Under each of a hoist control's six buttons a sliding part carries the thumb's push to two contacts, 2 million times and at up to 100 N. From the legend plate's face (z = 0), it runs in a 10.3 × 8.3 mm guide from z = -10.5 to 0.5, in a 13.8 mm tube whose top ends the 5 mm stroke, and a 17 mm spring round that tube lifts it and must not throw it out; contact plungers 7 × 3 mm in section, at x = ±5 with tops at z = -14.1, must go down 4.4 mm, and an interlock's pads come up 3.8 mm to one side of the axis, beyond y = ±2. The cap's 4 mm stud snaps in with its barbs at z = 1.5, through a boot's 6.4 mm hub that reaches from z = 7.7 down to 6.7; 180,000 a year, -25 to +40 °C.

Acetal slides on the guide without grease and bends well enough for snap legs, so the pusher is one injection moulding.

The stem is 9.8 × 7.8 mm at its foot, which lies at z = -13.5. That leaves 0.6 mm to the plungers, so 5 mm of stroke moves them 4.4 mm. The stem is hollow, and its two 1.6 mm end walls stay whole, because they press on the plungers and meet the interlock's pads.

The snap legs are cut from the other two walls. Each is 3 mm wide and 9 mm long, with a barb that catches about 0.5 mm under the guide. Pushing them through bends them 0.55 mm, a strain of 1.5 × 1.4 × 0.55 / 6² = 3%, which acetal takes.

A 17.4 mm flange, 1.5 mm thick, covers the spring. It lands on the guide tube at full stroke, so a 100 N push does not pass through the stem to the contacts. A stepped hole on top takes the boot's hub and the cap's stud.

The model, in CadQuery:

```python
"""Pusher."""

import math

import cadquery as cq

DRAFT = 0.6
BOOT_TOP = 8.5
BOOT_T = 0.8
BOOT_HUB = 3.2
STUD_R = 2
STUD_ROOT = 6.2
STUD_CATCH = 1.5
BARB = 0.7
BODY_END = -10.5
BORE_R = 9
FLANGE_Z, FLANGE_T, PUSHER_TOP, STEM_END, STEM, STEM_BORE, LEG_L = 5.5, 1.5, BOOT_TOP - BOOT_T, -13.5, (10, 8), (6.6, 5.4), 9

foot = cq.Workplane("XY", origin=(0, 0, STEM_END))

stem = cq.Sketch().rect(STEM[0] - 0.2, STEM[1] - 0.2).vertices().fillet(1.4)
pusher = foot.placeSketch(stem).extrude(FLANGE_Z - STEM_END, taper=-DRAFT)

barb_y = STEM[1] / 2 + BARB
barb_tip_y = barb_y - 2.5 / math.tan(math.radians(68))
barbs = (
    cq.Workplane("YZ")
    .polyline([
        (-barb_y, BODY_END),
        (barb_y, BODY_END),
        (barb_tip_y, BODY_END - 2.5),
        (-barb_tip_y, BODY_END - 2.5),
    ])
    .close()
    .extrude(1.4, both=True)
)
pusher = pusher.union(barbs)

slots = foot.pushPoints([(-2.1, 0), (2.1, 0)]).rect(1.2, 2 * STEM[1]).extrude(LEG_L, taper=DRAFT)
bore = foot.rect(*STEM_BORE).extrude(STUD_CATCH - STEM_END, taper=DRAFT)
pusher = pusher.cut(slots).cut(bore)

flange = cq.Workplane("XY", origin=(0, 0, FLANGE_Z)).circle(BORE_R - 0.3).extrude(FLANGE_T)
hub = cq.Workplane("XY", origin=(0, 0, FLANGE_Z)).circle(BOOT_HUB + 1).extrude(PUSHER_TOP - FLANGE_Z)
pusher = (
    pusher.union(flange)
    .union(hub)
    .faces(">Z")
    .workplane(origin=(0, 0, PUSHER_TOP))
    .cboreHole(2 * (STUD_R + 0.1), 2 * BOOT_HUB, PUSHER_TOP - STUD_ROOT)
)

result = pusher
```
